This block closes one end of an air-driven slide, carries its two guide rods and bolts it to a frame. Heights are from the frame, sideways positions from the centreline, depths from the inner face. A 23.8 mm cylinder tube, ending in a flanged insert with a 5 mm air hole, enters at height 27. Rods of 15.875 mm enter at ±35, height 17.5. Rods and insert all stop 5 mm deep, in one plane, and an M8 x 20 cap screw holds each rod. Frame screws stand at ±20.64, 9.525 deep: 1/4 in cap screws from above or 5/16-24 from below. A 1/2-20 shock absorber must pass above one rod's 24 mm bumper and strike the carriage below height 48. M3 screws hold a switch track to either side at height 26.2. Air at 100 psi enters by 1/8 NPT, from the outer face or the top. Height is limited to 60 mm; 2,000 a year.

At 2,000 a year I mill it from 6061-T6 flat bar, 19.05 x 98.4 x 50.8 mm, and anodise it. One cutter finishes the tube seat and both rod seats 5 mm deep, so their floors share a plane. The M8 heads sink 8.5 mm, which leaves a 5.55 mm web and 14.45 mm of screw in the rod.

The absorber thread is at height 39.7, 22.2 mm above its rod. Bumper and thread radii take 18.35 mm of that, so 3.85 mm stays free.

The end port sits in the upper corner opposite, and a frame screw stands between it and the air chamber. Two 3 mm ways therefore start from a pocket behind that screw and slant inward at 25 degrees, one to the port and one to the chamber. The pocket has a 15 mm seat, 3 mm deep, for a pressed cover. The top port drops straight into the chamber, and its thread starts 2 mm down so that a plug lies below the top face.

Both 1/8 NPT ports are drilled 8.6 mm (drill size R). At 6 mm down that leaves a thread 0.63 mm high. A drill of 8.95 mm would leave only 0.46 mm, which holds and seals less well.

CAD program (FreeCAD, mm):

```python
"""End block."""

import math
import FreeCAD as App
import Part
from FreeCAD import Vector

INCH = 25.4
M3 = (3, 0.5, 2.5)
UNF_5_16 = (7.94, INCH / 24, 6.9)  # 5/16-24
UNF_1_2 = (12.7, INCH / 20, 11.5)  # 1/2-20
NPT_1_8 = (10.24, INCH / 27, 8.6)  # drill size R
NPT_TAPER = 1 / 16  # on the diameter
TUBE_Z = 27
ROD_Y, ROD_Z = 35, 17.5
LEAD = 0.5  # lead-in chamfer
BREAK = 0.3  # broken edge
ROD_FIT = 5 / 8 * INCH  # the seats
ROD_IN = 5
BLOCK_T, BLOCK_W, BLOCK_H = 0.75 * INCH, 98.4, 2 * INCH
TUBE_SEAT_D, TUBE_SEAT_DEEP = 23.9, ROD_IN  # one cutter leaves all three floors in one plane
CHAMBER_D, CHAMBER_DEEP = 11, 14
ROD_SCREW_HOLE, ROD_SCREW_CBORE, ROD_SCREW_SUNK = 9, 14, 8.5
MOUNT_Y, MOUNT_CBORE, MOUNT_SUNK = 13 / 16 * INCH, 10.5, 8.5  # for 1/4 in socket cap screws
MOUNT_TAP = 12  # 5/16-24 from below
SHOCK_Z = 39.7  # 1/2-20 for a shock absorber, above a rod
PORT_Y, PORT_Z = 41.2, 41.7
PORT_TAP, PORT_DRILL = 7.9, 11.5  # from the gauge plane, past which a standard taper tap projects 0.312 in (ASME B94.9)
SOCKET_D, SOCKET_DEEP = 8, 5.5
TOP_PORT_X = 11.2
TOP_PORT_CBORE, TOP_PORT_SUNK = 10.5, 2  # the thread's gauge plane is this counterbore's floor
TOP_WAY_D = 4
TRACK_HOLE_Z = 26.2
TRACK_HOLE_TAP, TRACK_HOLE_DRILL = 7, 8.5
POCKET_Z, POCKET_D, POCKET_DEEP = 34, 13, 4.5
WAY_D, WAY_SLANT, WAY_START, WAY_L = 3, 25, 1.75, 20.5
COVER_D = 15
COVER_T = 3


def half_section(*points):
    """Half section of a round piece about Z, from (diameter, z) corners."""
    corners = [Vector(d / 2, 0, z) for d, z in points]
    return Part.Face(Part.makePolygon(corners + corners[:1]))


def hole(d, depth, lead=0.0, point=0, taper=45):
    """A hole down from the origin, with a chamfered mouth and, with a point angle, the drill's cone."""
    cone = d / 2 / math.tan(math.radians(point / 2)) if point else 0
    mouth = [(d + 2 * lead, 0), (d, -lead / math.tan(math.radians(taper)))] if lead else [(d, 0)]
    half = half_section((0, 0), *mouth, (d, -depth), (0, -depth - cone))
    return half.revolve(Vector(0, 0, 0), Vector(0, 0, 1), 360)


def tapped(thread, depth, drilled, lead=BREAK, point=140):
    return [hole(thread[0], depth, lead), hole(thread[2], drilled, point=point)]


def pipe_thread(start, end):
    """Half section of a 1/8 NPT thread between two heights, with its gauge plane at z = 0."""
    return half_section((0, start), *[(NPT_1_8[0] + z * NPT_TAPER, z) for z in (start, end)], (0, end))


def pipe_port(mouth=NPT_1_8[2]):
    """A taper-tapped port down from the origin, countersunk to the diameter mouth."""
    thread = pipe_thread(0, -PORT_TAP).revolve(Vector(0, 0, 0), Vector(0, 0, 1), 360)
    return [thread, hole(NPT_1_8[2], PORT_DRILL, (mouth - NPT_1_8[2]) / 2)]


def air_ways():
    """Start and direction of the two slanted ways in an end block."""
    start, slant = Vector(BLOCK_T - WAY_START, MOUNT_Y, POCKET_Z), math.radians(WAY_SLANT)
    aims = [Vector(0, y - MOUNT_Y, z - POCKET_Z).normalize() for y, z in ((PORT_Y, PORT_Z), (0, TUBE_Z))]
    return [(start, aim * math.cos(slant) - Vector(math.sin(slant), 0, 0)) for aim in aims]


def facing(position, z_dir):
    """Placement at a position, with its Z along z_dir."""
    return App.Placement(position, App.Rotation(Vector(0, 0, 1), z_dir))


def cut_at(shape, places, *tools):
    """The shape less every tool at every place."""
    for tool in tools:
        for place in places:
            shape = shape.cut(tool.transformed(place.toMatrix()))
    return shape


inner = lambda y, z: facing(Vector(0, y, z), Vector(-1, 0, 0))
outer = lambda y, z: facing(Vector(BLOCK_T, y, z), Vector(1, 0, 0))
up, down = Vector(0, 0, 1), Vector(0, 0, -1)

block = Part.makeBox(BLOCK_T, BLOCK_W, BLOCK_H, Vector(0, -BLOCK_W / 2, 0))
# Tube seat and the air chamber behind it
block = cut_at(block, [inner(0, TUBE_Z)],
               hole(TUBE_SEAT_D, TUBE_SEAT_DEEP, LEAD),
               hole(CHAMBER_D, CHAMBER_DEEP))
# Rod seats and their screws
block = cut_at(block, [inner(-ROD_Y, ROD_Z), inner(ROD_Y, ROD_Z)],
               hole(ROD_FIT, ROD_IN, LEAD),
               hole(ROD_SCREW_HOLE, BLOCK_T))
block = cut_at(block, [outer(-ROD_Y, ROD_Z), outer(ROD_Y, ROD_Z)],
               hole(ROD_SCREW_CBORE, ROD_SCREW_SUNK, BREAK))
block = cut_at(block, [inner(-ROD_Y, SHOCK_Z), outer(-ROD_Y, SHOCK_Z)],
               hole(UNF_1_2[0], BLOCK_T, LEAD))
block = cut_at(block, [inner(PORT_Y, PORT_Z)],
               hole(SOCKET_D, SOCKET_DEEP, LEAD))
# End port, 1/8 NPT, and its ways to the chamber
block = cut_at(block, [outer(PORT_Y, PORT_Z)],
               *pipe_port(NPT_1_8[0] + 2 * BREAK))
block = cut_at(block, [outer(MOUNT_Y, POCKET_Z)],
               hole(COVER_D, COVER_T, BREAK),
               hole(POCKET_D, POCKET_DEEP))
block = cut_at(block, [facing(start, way * -1) for start, way in air_ways()],
               hole(WAY_D, WAY_L, point=118))
# Top port, 1/8 NPT
block = cut_at(block, [facing(Vector(TOP_PORT_X, 0, BLOCK_H), up)],
               hole(TOP_PORT_CBORE, TOP_PORT_SUNK, BREAK, point=118),
               hole(TOP_WAY_D, BLOCK_H - TUBE_Z, point=140))
block = cut_at(block, [facing(Vector(TOP_PORT_X, 0, BLOCK_H - TOP_PORT_SUNK), up)],
               *pipe_port())
# Mounting holes
block = cut_at(block, [facing(Vector(BLOCK_T / 2, y, BLOCK_H), up) for y in (-MOUNT_Y, MOUNT_Y)],
               hole(MOUNT_CBORE, MOUNT_SUNK, BREAK),
               hole(UNF_5_16[2], BLOCK_H))
block = cut_at(block, [facing(Vector(BLOCK_T / 2, y, 0), down) for y in (-MOUNT_Y, MOUNT_Y)],
               hole(UNF_5_16[0], MOUNT_TAP, BREAK))
# The track can be screwed to either side
block = cut_at(block, [facing(Vector(BLOCK_T / 2, side * BLOCK_W / 2, TRACK_HOLE_Z), Vector(0, side, 0)) for side in (-1, 1)],
               *tapped(M3, TRACK_HOLE_TAP, TRACK_HOLE_DRILL, LEAD))

result = block.removeSplitter()
Part.show(result)
```
